This piece joins a gas valve's body to its air actuator and holds the lower cylinder. Heights are from its lower end.

- At 0 it presses a steel clamp ring (bore 7 mm, outside 16.75 mm) with 5 kN, and must not drag it round.
- Body: female M18 × 1 from 0.5 to 6.5 mm; top face 22.4 mm across.
- A 6.9 mm button reaches 1.4 mm.
- Piston stem: 5.94 mm, with a 1.5 mm O-ring on a 3.5 mm root at 14.3 mm. Air leaves the stem at 19.6 mm.
- Piston: 22.9 mm, from 20.8 to 24.4 mm, with a 1.5 mm O-ring on a 20.36 mm root. It lifts 0.4 mm.
- A divider 25.1 mm across stands at 25.64 mm.
- Cap: 28.6 mm outside, mouth at 20.24 mm, female M26 × 0.75, 5 mm long.
- Gas leaking past the button must show outside.
- Pilot air to 5.5 bar.
- 3,000 a year.

Everything lies on one axis, so I turn it from 303 bar, with the cylinder and stem guide in one chucking. The O-rings set the bores: 23 mm squeezes the piston's ring 12%, and 6 mm squeezes the stem's 17%. Both have tapered lead-ins.

The cylinder floor is at 20.24 mm, 0.6 mm under the piston, and the funnel in it also passes the air from the stem. A flange 2.3 mm thick gives the cap a stop. The barrel above carries the cap's thread outside and the cylinder inside, and its end supports the divider.

The neck is 22.4 mm across, like the body, and stops 0.8 mm above it, so that tightening loads only the clamp ring. A 1 mm hole leads from the 7.5 mm bore round the button into that gap, where a probe finds leaking gas.

Two 3 mm holes in the floor take a pin spanner. The spigot is silvered against galling and slips on the ring.

The part in OpenSCAD (millimetres):

```openscad
// Actuator base.

$fn = 96;
eps = 0.01;

EDGE = 0.2;
LEAD_L = 1;  // lead-in for an O-ring: length and change of diameter
LEAD_D = 0.6;
BOSS_D = 22.4;
BODY_H = 21.1;
LEDGE_Z = 11.4;
SPIGOT_D = 18;
SPIGOT_RELIEF = 2;
FOILS = 2;
FOIL_T = 0.08;
RING_H = 3;
RING_AT = LEDGE_Z + FOILS * FOIL_T;
JOINT_GAP = 0.8;
NECK_L = 10.6;
FLANGE_T = 2.3;
CAP_D = 28.6;
LOWER_BORE = 23;
LOWER_BORE_L = 5.4;
ROD_BORE = 6;
WALL_D = 25.1;
CAP_THREAD_D = 26;
CAP_RELIEF = 1.2;
SPIGOT_ROOT = 16.6;
LEAK_BORE = 7.5;
LEAK_D = 1;
FUNNEL_D = 8.4;
SPANNER_D = 3;  // holes for a pin spanner
SPANNER_L = 3;
SPANNER_PITCH = 15;
BASE_AT = RING_AT + RING_H;
NECK_Z = BODY_H + JOINT_GAP - BASE_AT;
FLANGE_Z = NECK_Z + NECK_L;
FLOOR_Z = FLANGE_Z + FLANGE_T;
BASE_H = FLOOR_Z + LOWER_BORE_L;
LEAK_Z = NECK_Z - 0.7;  // leak-test hole in the joint gap
DRILL_POINT = 0.3;  // height of a 118 degree point, per diameter

// One diameter with a chamfer at each end, as [diameter, z]; negative chamfers open a bore.
function band(d, low, high, first = EDGE, last = EDGE) = [
    if (first != 0) [d - 2 * first, low],
    [d, low + abs(first)],
    [d, high - abs(last)],
    if (last != 0) [d - 2 * last, high]
];

NECK = concat(
    band(SPIGOT_D, 0, NECK_Z - SPIGOT_RELIEF, 0.7, 0),
    band(SPIGOT_ROOT, NECK_Z - SPIGOT_RELIEF, NECK_Z, 0, 0),
    band(BOSS_D, NECK_Z, FLANGE_Z, EDGE, 0)
);
FLANGE = band(CAP_D, FLANGE_Z, FLOOR_Z);
BARREL = concat(
    band(WALL_D, FLOOR_Z, FLOOR_Z + CAP_RELIEF, 0, 0),
    band(CAP_THREAD_D, FLOOR_Z + CAP_RELIEF, BASE_H, 0, (CAP_THREAD_D - WALL_D) / 2)
);

// The leak bore ends in a drill point; a 60 degree funnel leads an O-ring into the rod bore.
ROD_CYLINDER = concat(
    band(LEAK_BORE, 0, NECK_Z, -EDGE, 0),
    band(ROD_BORE,
         NECK_Z + DRILL_POINT * (LEAK_BORE - ROD_BORE),
         FLOOR_Z - (FUNNEL_D - ROD_BORE) / 2 / tan(30), 0, 0),
    [[FUNNEL_D, FLOOR_Z]]
);
LOWER_CYLINDER = [
    [LOWER_BORE, FLOOR_Z],
    [LOWER_BORE, BASE_H - LEAD_L],
    [LOWER_BORE + LEAD_D, BASE_H]
];

// Revolves the half section between two outlines.
module turned(outside, inside) {
    back = [for (i = [len(inside) - 1 : -1 : 0]) inside[i]];
    rotate_extrude()
        polygon([for (p = concat(outside, back)) [p[0] / 2, p[1]]]);
}

// A hole along +z with the drill's 118 degree point.
module drilled(d, depth) {
    rotate_extrude()
        polygon([
            [0, -eps],
            [d / 2, -eps],
            [d / 2, depth],
            [0, depth + DRILL_POINT * d]
        ]);
}

difference() {
    turned(concat(NECK, FLANGE, BARREL), concat(ROD_CYLINDER, LOWER_CYLINDER));

    translate([0, SPIGOT_ROOT / 2, LEAK_Z])
        rotate([90, 0, 0])
            drilled(LEAK_D, 5);

    for (side = [-1, 1])
        translate([side * SPANNER_PITCH / 2, 0, FLOOR_Z])
            rotate([180, 0, 0])
                drilled(SPANNER_D, SPANNER_L);
}
```
